The inner plate of a cabinet door turns the door's outer skin into a closed box and carries the foam light seal, a cover sheet and the catch's striker. With the door shut, x from the centre, y back from the doorway's face and z up from the bench, the skin is 377.6 mm wide inside, runs from z = 20 to 460 and has its front's inner face at y = -28.8 with 13.8 mm corners; the plate's rear face is at y = -2 and takes the seal, 7 mm wide, round x = -170 to 176, z = 36 to 435, and inside it the cover, x = -162 to 168, z = 44 to 427. Hinge ears of 12 x 45 mm pass through at x = -180.5, z = 122 and 382, with links 14 mm high to the left, the striker's M3 screws at x = 154, z = 220 and 260 are pulled with about 32 N, a sill hangs below on M4 screws at x = ±140, y = -16, and 300 are wanted yearly.

A flat plate would leave the door open at top and bottom. So this one has a flange at each, 26.8 mm deep, with front corners rounded to fit inside the skin. Welded together, the two form a box. The plate is 1.2 mm DC01 steel, laser-cut, bent and powder coated.

The seal's load is small and the cover hides the middle, so a window of 250 x 340 mm is cut out there. It saves 0.25 x 0.34 x 9.4 = 0.8 kg. At least 21.5 mm of plate remains all round under the cover, to bond it to.

The hinge cut-outs give the ears 0.4 mm at each side and 1 mm at each end, and open to the left edge for the links. They stop 4.1 mm short of the seal, which therefore lies on unbroken steel.

A 1.2 mm sheet holds only about two turns of an M3 or M4 thread. Holes of 4.2 mm for the striker and 5.4 mm for the sill take pressed-in nuts instead.

The model, in build123d:

```python
"""Door inner."""

from build123d import *

T = 1.2
H = T / 2
M3_CLINCH = 4.2
M4_CLINCH = 5.4
X, FRONT, BACK, CORNER = 190, -30, 380, 15
MIDDLE = (FRONT + BACK) / 2
FOOT_H = 12
BASE_T = 8
DECK = FOOT_H + BASE_T
BROW = 462
TOP = 700
DOORWAY_Z = (34, 437)
GAP = 2
DOOR_TOP = BROW - GAP
HINGE_Z = (122, 382)
HINGE_X = -180.5
HINGE_L = 45
HINGE_W = 12
LINK_W = 14
MORTISE_PLAY = 1
CATCH_X = 154
CATCH_Z = 240
STRIKER_SCREWS = [(CATCH_X, CATCH_Z + s * 20) for s in (-1, 1)]
SILL_SCREWS = [(s * 140, (FRONT - GAP) / 2) for s in (-1, 1)]
UP = (0, 0, 1)
CUT = Mode.SUBTRACT


def span(half, middle=0):
    return middle - half, middle + half


def at(point, way=UP):
    return Plane(point, z_dir=way).location


def upright(y):
    """The plane of x and z at y; it faces the front."""
    return Plane.XZ.offset(-y)


def rods(d, length, points=((0, 0, 0),), way=UP, mode=Mode.ADD):
    with Locations(*[at(p, way) for p in points]):
        Cylinder(d / 2, length, align=(Align.CENTER, Align.CENTER, Align.MIN), mode=mode)


def circles(d, points, mode=CUT):
    with Locations(*points):
        Circle(d / 2, mode=mode)


def folded(plane, middle_line, reach, t=T, r=T):
    """A bent strip of sheet; reach is its extent along the plane's normal."""
    with BuildPart() as strip:
        with BuildSketch(plane.offset(reach[0])):
            with BuildLine():
                FilletPolyline(*middle_line, radius=r + t / 2)
            trace(line_width=t)
        extrude(amount=reach[1] - reach[0], dir=plane.z_dir)
    return strip.part


def mortises():
    """Cut-outs for the hinges' ears, open to the edge for their links."""
    with BuildSketch() as s:
        with Locations(*[(HINGE_X, z) for z in HINGE_Z]):
            SlotOverall(HINGE_L + 2 * MORTISE_PLAY, HINGE_W + 0.8, rotation=90)  # 1 to spare at each end, 0.4 at each side
            Rectangle(HINGE_W, LINK_W + 2 * MORTISE_PLAY, align=(Align.MAX, Align.CENTER))
    return s.sketch


def inside_of_shell():
    with BuildPart() as p:
        with BuildSketch():
            with Locations((0, MIDDLE)):
                RectangleRounded(2 * (X - T), BACK - FRONT - 2 * T, CORNER - T)
        extrude(amount=TOP)
    return p.part


y = -GAP - H
with BuildPart() as p:
    add(folded(Plane.YZ, [(FRONT, DECK + H), (y, DECK + H), (y, DOOR_TOP - H), (FRONT, DOOR_TOP - H)], span(X)))
    add(inside_of_shell(), mode=Mode.INTERSECT)
    with BuildSketch(upright(-GAP)):
        add(mortises())
        with Locations((0, sum(DOORWAY_Z) / 2)):
            RectangleRounded(250, 340, 20)  # saves weight under the liner
        circles(M3_CLINCH, STRIKER_SCREWS, Mode.ADD)
    extrude(amount=T, mode=CUT)
    rods(M4_CLINCH, T, [(*q, DECK) for q in SILL_SCREWS], mode=CUT)

result = p.part
```
